A robot's wrist tilts sideways by a worm drive, which must also hold the load when the power is off. Design the worm. Positions are along its axis, from the middle of the wheel.

- Wheel: bronze, module 2.5, 44 teeth, right-handed, for a single-start worm, 26 mm wide, pitch diameter 110.4 mm. Shaft centres: 69.2 mm.
- Bearings: two tapered roller bearings 20 x 42 x 15, with their inner faces at -37 and +52 mm. They take thrust both ways.
- Drive: a bevel gear with a 20 mm bore and a keyway for a 6 mm key fills the space from +23 to +52 mm.
- Output: 720 N m rated at the wheel, 870 N m when the clutch slips, with 60 N m on the worm.
- Greased, closed in, short slow moves.
- Five a year.

The centres leave 2 × 69.2 − 110.4 = 28 mm for the worm's pitch diameter. One start of module 2.5 then gives a lead angle of 5.1°, which holds by itself above a friction of about 0.08.

When the clutch slips, the thrust is 870 / 0.0552 = 15.8 kN. Toward the gear's side it passes from the thread's end through the bevel gear's hub into the bearing. On the other side a 27 mm collar meets the bearing.

With the side forces, that thrust bends the 21.75 mm thread root with roughly 290 MPa. So the worm is one piece of 42CrMo4, turned with its thread, which is then hardened; the seats are ground to 20.02 mm. A separate thread on a shaft would leave too little core.

The thread is 46 mm long. A relief of 21 mm beside it lets the tool run out. The 25 mm key seat lies under the bevel gear.

To run true, the seats are ground between centres, so both ends have a centre hole, 60° and 3.5 mm deep. With one at +67 mm only, the grinder's other centre would have no seat at -52 mm.

The model, in CadQuery:

```python
"""Yaw worm."""

import math
import cadquery as cq


def lead_angle(module, worm):
    """Of a worm of one start, with that normal module and pitch diameter."""
    return math.degrees(math.asin(module / worm))


def worm_lead(module, worm):
    return math.pi * module / math.cos(math.radians(lead_angle(module, worm)))


PRESS = 0.02
LEAD_IN = 0.5
CENTRE_HOLE = 3.5  # depth
BACKLASH = 0.2
YAW_MODULE = 2.5
YAW_WORM_D = 28
YAW_THREAD = 46
YAW_BEARING = (20, 42, 15)
YAW_SEATS = (-37, 52)
YAW_KEY = 25


def centred(end, inward):
    """The corners of a centre hole of 60 degrees, from the axis out to the end face."""
    return [(0, end + inward * CENTRE_HOLE), (round(2 * CENTRE_HOLE * math.tan(math.radians(30)), 2) / 2, end)]


def key_shape(shaft, middle, length):
    width, height, deep = 6, 6, 3.5
    return cq.Workplane("YZ", origin=(shaft / 2 - deep, 0, middle)).slot2D(length, width, 90).extrude(height)


def worm_groove(module, worm):
    """Root radius, width at the root, and lead."""
    lead = worm_lead(module, worm)
    return worm / 2 - 1.25 * module, round(lead / 2 - 2.5 * module * math.tan(math.radians(20)) + BACKLASH, 1), lead


def worm_thread(body, module, worm, length):
    """Cuts a right-handed groove of 40 degrees that crosses +x at z = 0."""
    root, width, lead = worm_groove(module, worm)
    top = worm / 2 + module + 0.3
    wide = width / 2 + (top - root) * math.tan(math.radians(20))
    one_turn = (
        cq.Workplane("XZ")
        .polyline([(root, -width / 2), (top, -wide), (top, wide), (root, width / 2)])
        .close()
        .sweep(cq.Workplane(obj=cq.Wire.makeHelix(lead, lead, worm / 2)), isFrenet=True)
    )
    count = math.ceil(length / 2 / lead + 0.5)
    for k in range(-count, count):
        body = body.cut(one_turn.translate((0, 0, k * lead)))
    return body


YAW_WORM_ENDS = (YAW_SEATS[0] - YAW_BEARING[2], YAW_SEATS[1] + YAW_BEARING[2])
YAW_COLLAR = (27, YAW_SEATS[0] + 4)
YAW_KEY_S = (YAW_THREAD / 2 + YAW_SEATS[1]) / 2
YAW_JOURNAL = YAW_BEARING[0] + PRESS  # m6
YAW_TIP = YAW_WORM_D / 2 + YAW_MODULE
# corners (radius, z)
YAW_WORM = [
    *centred(YAW_WORM_ENDS[0], 1),
    (YAW_JOURNAL / 2 - LEAD_IN, YAW_WORM_ENDS[0]),
    (YAW_JOURNAL / 2, YAW_WORM_ENDS[0] + LEAD_IN),
    (YAW_JOURNAL / 2, YAW_SEATS[0]),
    (YAW_COLLAR[0] / 2, YAW_SEATS[0]),
    (YAW_COLLAR[0] / 2, YAW_COLLAR[1]),
    (21 / 2, YAW_COLLAR[1]),
    (21 / 2, -YAW_THREAD / 2),
    (YAW_TIP, -YAW_THREAD / 2),
    (YAW_TIP, YAW_THREAD / 2),
    (YAW_JOURNAL / 2, YAW_THREAD / 2),
    (YAW_JOURNAL / 2, YAW_WORM_ENDS[1] - LEAD_IN),
    (YAW_JOURNAL / 2 - LEAD_IN, YAW_WORM_ENDS[1]),
    *centred(YAW_WORM_ENDS[1], -1)[::-1],
]


def make_yaw_worm():
    worm = cq.Workplane("XZ").polyline(YAW_WORM).close().revolve(360, (0, 0, 0), (0, 1, 0))
    worm = worm_thread(worm, YAW_MODULE, YAW_WORM_D, YAW_THREAD)
    return worm.cut(key_shape(YAW_BEARING[0], YAW_KEY_S, YAW_KEY))


result = make_yaw_worm()
```
